This tray is the stiff base of a pool cleaner and holds its ballast dry. The datum is the floor and the upright middle axis.

A soft sole covers it from below and grips a round rim, 156 mm across, between 3 and 5 mm up. Above the rim the tray may be 146 mm across. The sole's four water arches cross it on the diagonals, each 29.4 mm wide at the floor and 13.5 mm high. A square opening stays free in the middle, 72.8 mm wide at the floor, with its corners cut at 98.8 mm diameter.

A flat lid closes the tray at 15 mm. It has two 4.2 mm holes on one diagonal, 61 mm from the axis. Between the arches go four stacks of wedge-shaped steel plates, 33 by 72 mm and 10 mm high.

The 1.5 kg cleaner must stand flat with its weight acting 70 mm off the axis. Chlorinated water; 30,000 a year.

Stiffness decides whether the cleaner stands flat, because the soft sole would give at its edge. The rim therefore reaches 78 mm from the axis, 8 mm beyond the line of the weight.

The tray is injection moulded in ASA, which is stiff and takes solvent cement for a sealed lid. A two-plate mould parts at the rim: the lower half forms the arches and the opening, the upper half the pockets.

The arches divide the tray into four pads, each with one pocket. Pocket floors and walls are 1.5 mm, and so is the roof over each arch, which ties the pads together. The pockets are 10.5 mm deep, which leaves 0.5 mm for bedding adhesive, and they have 0.3 mm round the plates.

Two 4 mm studs stand over the arches, where there are no pockets, and place the lid. They are 1.3 mm high.

CAD program (CadQuery, mm):

```python
"""Ballast tray. The stiff core of the pads, with a pocket in each for its weights. Two studs place the lid."""

import math
import cadquery as cq

DRAFT = 0.6
LEAD = 0.6  # lead-in chamfers
HUB_UNDER = 16.5
SOLE_R, TREAD_T, SOLE_WALL = 80, 3, 1.5
PADS, CHANNEL_W, CHANNEL_H, CHANNEL_DRAFT = 4, 26, 12, 2
LIP_T = 2
TRAY_R, TRAY_WALL, TRAY_RIM_T = 73, 1.5, 2
TRAY_RIM_R, TRAY_TOP = SOLE_R - LIP_T, HUB_UNDER - TRAY_WALL
WELL_HALF, WELL_R = 36.4, 49.4  # the middle opening: half its width at the floor, and the radius that cuts its corners
STUD_D = 4
STUD_R = 61
BALLAST_CORNER = 2.5
BALLAST_PLAY = 0.3
BALLAST_Z = TREAD_T + TRAY_WALL
ROOM_FLOOR = 20.5


def tan(degrees):
    return math.tan(math.radians(degrees))


def sin(degrees):
    return math.sin(math.radians(degrees))


def turned(points):
    """A solid of revolution about Z, from (radius, height) corners."""
    return cq.Workplane("XZ").polyline(points).close().revolve(360, (0, 0, 0), (0, 1, 0))


def spun(body, angle):
    return body.rotate((0, 0, 0), (0, 0, 1), angle)


def channels(wall=0):
    """The water channels between the pads or, with a wall, the arches over them."""
    height = CHANNEL_H + wall
    foot = (CHANNEL_W + CHANNEL_H * tan(CHANNEL_DRAFT)) / 2 + wall
    top = foot - height * tan(CHANNEL_DRAFT)
    bar = (
        cq.Workplane("YZ")
        .polyline([(-foot, 0), (foot, 0), (top, height), (-top, height)])
        .close()
        .extrude(2 * SOLE_R, both=True)
        .edges("|X and >Z")
        .fillet(1 + wall)
    )
    return spun(bar, 180 / PADS).union(spun(bar, -180 / PADS))


def well():
    """The square opening in the middle, from the floor up."""
    outline = cq.Sketch().rect(2 * WELL_HALF, 2 * WELL_HALF).circle(WELL_R, mode="i")
    return cq.Workplane("XY").placeSketch(outline).extrude(ROOM_FLOOR, taper=DRAFT)


def ballast_outline(play=0):
    """The plan of one weight or, with play, of its pocket in the pad on +X."""
    wall = TRAY_WALL + BALLAST_PLAY - play
    inner, aside = WELL_HALF + wall, (CHANNEL_W / 2 + SOLE_WALL + wall) / sin(180 / PADS)
    corners = [(inner, aside - inner), (TRAY_R, aside - TRAY_R), (TRAY_R, TRAY_R - aside), (inner, inner - aside)]
    return (
        cq.Sketch()
        .polygon(corners + corners[:1])
        .circle(TRAY_R - wall - 0.1, mode="i")
        .vertices("<X or <Y or >Y")
        .fillet(BALLAST_CORNER + play)
        .reset()
    )


rim = TREAD_T + TRAY_RIM_T
tray = (
    turned([(0, TREAD_T), (TRAY_RIM_R - LEAD, TREAD_T), (TRAY_RIM_R, TREAD_T + LEAD), (TRAY_RIM_R - 0.05, rim), (TRAY_R + 0.15, rim), (TRAY_R, TRAY_TOP), (0, TRAY_TOP)])
    .cut(channels(SOLE_WALL))
    .cut(well())
)

pocket = (
    cq.Workplane("XY", origin=(0, 0, BALLAST_Z))
    .placeSketch(ballast_outline(BALLAST_PLAY))
    .extrude(TRAY_TOP - BALLAST_Z, taper=-DRAFT)
)
for i in range(PADS):
    tray = tray.cut(spun(pocket, i * 360 / PADS))

stud = turned([(0, 0), (STUD_D / 2, 0), (STUD_D / 2, TRAY_WALL - LEAD), (STUD_D / 2 - 0.4, TRAY_WALL - 0.2), (0, TRAY_WALL - 0.2)]).translate((STUD_R, 0, TRAY_TOP))
for angle in (180 / PADS, 180 / PADS + 180):
    tray = tray.union(spun(stud, angle))

result = tray
```
